- Job: stiffen the end of a slit clamp ring behind the lug that its closing bolt pulls on. Each of the two lugs has one above the ring's middle and one below.
- Datum: the tank's axis, the ring's middle plane and the middle of the slit.
- The ring is a vee in 2.5 mm steel with its nose outward. 9.5 mm from the middle plane, its outer flank is at a radius of 288 mm.
- The lug's back is a flat face 20 mm from the slit's middle, 27 mm high.
- The bolt's axis is at a radius of 305 mm in the middle plane. Its M8 nut, 13 mm across flats, turns against the lug's back.
- On the other lug the bolt's head bears on an earthing strap, 1 mm thick, that lies against the lug's back. Beside the lower part the strap's edge is at a radius of 300.5 mm.
- Load: a bolt pull of about 4 kN (estimate), 17 mm outside the ring's line of tension, shared by two of these parts.
- Outdoors. Yearly need: 4,000.

The offset pull makes a moment of 4000 × 0.017 = 68 N m at each lug. Without help, all of it would enter the thin ring at the lug's edge. Two flat gussets behind the lug take their share and feed it into the ring along some 100 mm.

Each is a plate 4 mm thick, lying level. Its inner edge is an arc of 288 mm radius that follows the ring's flank for a long weld, and its square end butts against the lug. There it is about 13 mm deep, where the moment is greatest. It tapers to 4 mm at the far end, so that the stiffness doesn't stop at a step.

At the lug it reaches a radius of 300 mm, which leaves 0.5 mm to the earthing strap. Its near face is 9.5 mm from the middle plane, which keeps it 2 mm clear of the nut's corners.

The plate is the same on both faces, so one shape serves all four places. It is laser-cut in S355, like a highly loaded part of the ring, and coated with it.

The model, in CadQuery:

```python
"""Band foot. Two behind each lug, welded along the band's flanks, carry the bolt's moment. Its origin is on the tank's axis, level with the middle of the plate's thickness, 11.5 mm from the ring's middle plane; x points to the gap."""

from math import cos, radians, sin, tan
import cadquery as cq

TANK_R = 275
BAND_R = 297
BAND_T = 2.5
BAND_NOSE = 5
BAND_SLOPE = 30
BAND_LUG_T = 8
BAND_LUG_OFF = 12
BAND_FOOT_Z, BAND_FOOT_T, BAND_FOOT_OUT, BAND_FOOT_TO = 9.5, 4, 300, 24  # the feet run on to this angle from the gap
NOSE_R = BAND_R - BAND_T - BAND_NOSE


def swung(point, angle):
    """A point of a plane, turned anticlockwise about the origin."""
    (x, y), a = point, radians(angle)
    return x * cos(a) - y * sin(a), x * sin(a) + y * cos(a)


BAND_GRIP = BAND_LUG_OFF + BAND_LUG_T

root = NOSE_R + ((BAND_NOSE + BAND_T) / cos(radians(BAND_SLOPE)) - BAND_FOOT_Z) / tan(radians(BAND_SLOPE))
bend = swung((BAND_FOOT_OUT, 0), 0.6 * BAND_FOOT_TO)
tip = swung((root + BAND_FOOT_T, 0), BAND_FOOT_TO)

foot = (
    cq.Workplane("XY")
    .workplane(offset=-BAND_FOOT_T / 2)
    .polyline([(TANK_R, BAND_GRIP), (BAND_FOOT_OUT, BAND_GRIP), bend, tip, swung((TANK_R, 0), BAND_FOOT_TO)])
    .close()
    .extrude(BAND_FOOT_T)
    .edges(cq.selectors.NearestToPointSelector((*bend, 0)))
    .fillet(200)
    .edges(cq.selectors.NearestToPointSelector((*tip, 0)))
    .fillet(2)
    .cut(cq.Workplane("XY").cylinder(2 * BAND_FOOT_T, root))
)

result = foot
```
